The shaft in question joins the rotor of a small gimbal motor to its two bearings, and everything below the motor hangs on it. Count z along the axis from the motor's mounting face, toward the rotor.

The bearings have 2 mm bores and 2.9 mm inner rings, 2.3 mm wide, starting at z −1.75 and 3.25. They slide on and are bonded. A retaining collar 0.6 mm thick, bore 2.02, follows on the free end, from z −2.35 to −1.75. The rotor's steel hub has a 3 mm bore from z 6.0 to 6.8, chamfered over the last 0.1, and must never work loose. Beyond it, the neighbouring arm leaves room up to z 7.1.

When someone pushes the camera, the shaft sees a bending moment of 180 N·mm at the bearing next to the rotor. It turns only back and forth, slowly, in dry air. Two go into each gimbal: 600,000 a year.

Bending decides the material. 180 N·mm on a journal of 1.995 mm gives 180 / (π × 1.995³ / 32) = 231 MPa, which hardened stainless 420 takes easily. It also resists rust without a coating that would upset the fits.

The journal runs from z −2.35 to 5.55, through both bearings and the collar; in the bearings it has 0.005 mm of play for the bonding compound. At 5.55 it steps up to a shoulder of 2.83 mm, which bears on the 2.9 mm inner ring.

The seat for the hub is 3.03 mm, a heavy press fit in the 3 mm bore, because only 0.7 mm of length, up to the bore's chamfer, has to carry the moment. A head 4.4 mm across and 0.2 thick stops on the hub's face, and ends at z 7.0, inside the 7.1 allowed.

The shaft is turned, hardened, then ground on journal and seat. Small chamfers lead both into their mates.

CAD program (CadQuery, mm):

```python
"""Shaft."""

import cadquery as cq

BEARING_FIT = 0.005  # play of a bearing in its seat and on its shaft, which retaining compound fills
LEAD_IN = 0.3
MOTOR_L = 6.3
HUB_BORE = 3
HUB_TOP = MOTOR_L + 0.5
BEARING_BORE = 2
BEARING_W = 2.3
HUB_BEARING_Z, SPACER_L = 3.25, 2.7  # the load is overhung, so a spacer holds this shaft's two bearings apart
NOSE_BEARING_Z = HUB_BEARING_Z - SPACER_L - BEARING_W
JOURNAL_D = BEARING_BORE - BEARING_FIT
LIP_Z = HUB_BEARING_Z + BEARING_W
SHAFT_SEAT, SHAFT_HEAD_D, SHAFT_HEAD_T = HUB_BORE + 0.03, 4.4, 0.2  # a heavy press fit: the short hub carries the overhung links
RETAINER_T = 0.6
SHAFT_END = NOSE_BEARING_Z - RETAINER_T


def turned(*corners):
    """A solid of revolution about z through corners (radius, z)."""
    return cq.Workplane("XZ").polyline(corners).close().revolve(360, (0, 0, 0), (0, 1, 0))


def shaft_outline(end):
    """The ground part of a shaft: journal, shoulder for the inner ring, and seat in the yoke's hub."""
    journal, seat = JOURNAL_D / 2, SHAFT_SEAT / 2
    return [(journal - 0.1, end), (journal, end + 0.1), (journal, LIP_Z), (seat - 0.1, LIP_Z), (seat, LIP_Z + LEAD_IN), (seat, HUB_TOP)]


end = SHAFT_END

result = turned((0, end), *shaft_outline(end), (SHAFT_HEAD_D / 2, HUB_TOP), (SHAFT_HEAD_D / 2, HUB_TOP + SHAFT_HEAD_T), (0, HUB_TOP + SHAFT_HEAD_T))
```
